This is the soft body of a vacuum pad that lifts flat, sometimes thin and slightly oily sheet. It must hold 190 N at 0.6 bar vacuum, take up 3° of tilt and 3 mm of height, and not let sheet dimple or block the air.

Heights are from the top face of a steel plate inside it, 46 mm across and 3 mm thick. The plate has four 4 mm holes on a 33 mm circle. Its collar and two 4 mm pin holes on a 21 mm circle must stay reachable from below. A nipple's 13.5 mm shoulder lands on the plate, its 17 mm hexagon stops 1.2 mm above, and the gap under the hexagon must be airtight. The nipple's stub ends 7 mm below. The sealing edge may lie up to 18.5 mm below and spread to 85 mm. 20,000 are needed a year.

Oil points to nitrile rubber, pressed and cured round the plate so that it bonds and runs through the four holes.

At 0.6 bar, 190 N needs a 63.5 mm circle. The lip is 73.5 mm across, because its outer ring lies down and is lost. The skirt thins from about 5 mm near the root to 0.7 mm at the lip: stiff enough to keep the area, soft enough to seal.

A tilt of 3° takes 3.9 mm across the lip, so twelve ribs stop the sheet after 4 mm. Their faces lie 11 mm below the plate's top, 4 mm clear of the stub, and air passes between them.

Above the plate lies a 1.5 mm skin, which the hexagon squeezes by a fifth into a gasket. A 14 mm hole in it lets the shoulder reach steel. Below, a 27 mm well bares the collar and pin holes. The mould parts at the top of the lip's 0.7 mm edge, which keeps flash off the sealing face.

The part in CadQuery (millimetres):

```python
"""Cup. Rubber body, vulcanised round the plate.

z = 0 is the plane of the lip; the plate's top face lies at z = 15.
"""

import math
import cadquery as cq

LIP_D = 73.5
LIP_RIM = 0.7  # height of the lip's edge; the mould parts at its top
LIP_LAND = 0.3  # flat under the lip's edge
CUP_H = 16.5
TOP_D = 51.0
TOP_EDGE_R = 0.8
WALL_H = 7.0  # from the top down to where wall and skirt would meet
WALL_DRAFT = 1.5
BLEND_R = 3.0
KNEE_D = 58.0  # the underside rises from the lip to here, then less steeply to the well
KNEE_Z = 2.8  # leaves the skirt about 5 thick at its root, so that only its last 3 lie down under load
KNEE_R = 30.0
ROOF_Z = 6.5  # height of the underside at the well's mouth
WELL_D = 27.0  # bares the plate's collar and pin holes from below
WELL_DRAFT = 5.0
WELL_EDGE_R = 1.0
SKIN = 1.5  # rubber over the plate, the gasket under the hexagon
SKIN_HOLE_D = 14.0  # bares the seat of the nipple's shoulder
STROKE = 4.0  # from the lip's plane up to the ribs' faces
RIBS = 12
RIB_W = 3.0
RIB_DRAFT = 5.0
RIB_EDGE_R = 0.5
RIB_INNER_D = 30.0
RIB_OUTER_D = 42.0
PLATE_D = 46.0
PLATE_T = 3.0
KEY_HOLES = 4  # the rubber runs through them
KEY_HOLE_D = 4.0
KEY_CIRCLE_D = 33.0
ROOT = (TOP_D / 2 + WALL_H * math.tan(math.radians(WALL_DRAFT)), CUP_H - WALL_H)
PLATE_Z = CUP_H - SKIN
WELL_Z = PLATE_Z - PLATE_T
KEY_START = 180 / KEY_HOLES

top_edge = (TOP_D / 2, CUP_H)
knee = (KNEE_D / 2, KNEE_Z)
well_edge = (WELL_D / 2 + (WELL_Z - ROOF_Z) * math.tan(math.radians(WELL_DRAFT)), ROOF_Z)
section = cq.Sketch().polygon(
    [
        (WELL_D / 2, WELL_Z),
        well_edge,
        knee,
        (LIP_D / 2 - LIP_LAND, 0),
        (LIP_D / 2, 0),
        (LIP_D / 2, LIP_RIM),
        ROOT,
        top_edge,
        (SKIN_HOLE_D / 2, CUP_H),
        (SKIN_HOLE_D / 2, PLATE_Z),
        # The room of the plate
        (PLATE_D / 2, PLATE_Z),
        (PLATE_D / 2, WELL_Z),
        (WELL_D / 2, WELL_Z),
    ]
)
for corner, radius in ((top_edge, TOP_EDGE_R), (ROOT, BLEND_R), (knee, KNEE_R), (well_edge, WELL_EDGE_R)):
    section = section.reset().vertices(cq.selectors.NearestToPointSelector((*corner, 0))).fillet(radius)
cup = cq.Workplane("XZ").placeSketch(section.reset()).revolve(360, (0, 0, 0), (0, 1, 0))

# Plugs through the plate's key holes
plugs = (
    cq.Workplane("XY", origin=(0, 0, WELL_Z))
    .polarArray(KEY_CIRCLE_D / 2, KEY_START, 360, KEY_HOLES)
    .circle(KEY_HOLE_D / 2)
    .extrude(PLATE_T)
)

# The ribs end the stroke; the channels between them stay open to the bore
ribs = (
    cq.Workplane("XY", origin=(0, 0, ROOF_Z))
    .polarArray((RIB_OUTER_D + RIB_INNER_D) / 4, 0, 360, RIBS)
    .slot2D((RIB_OUTER_D - RIB_INNER_D) / 2, RIB_W)
    .extrude(STROKE - ROOF_Z, taper=RIB_DRAFT)
)
rib_faces = cq.selectors.BoxSelector(
    (-RIB_OUTER_D, -RIB_OUTER_D, STROKE - 0.01),
    (RIB_OUTER_D, RIB_OUTER_D, STROKE + 0.01),
    boundingbox=True,
)
cup = cup.union(plugs).union(ribs).edges(rib_faces).fillet(RIB_EDGE_R)

result = cup
```
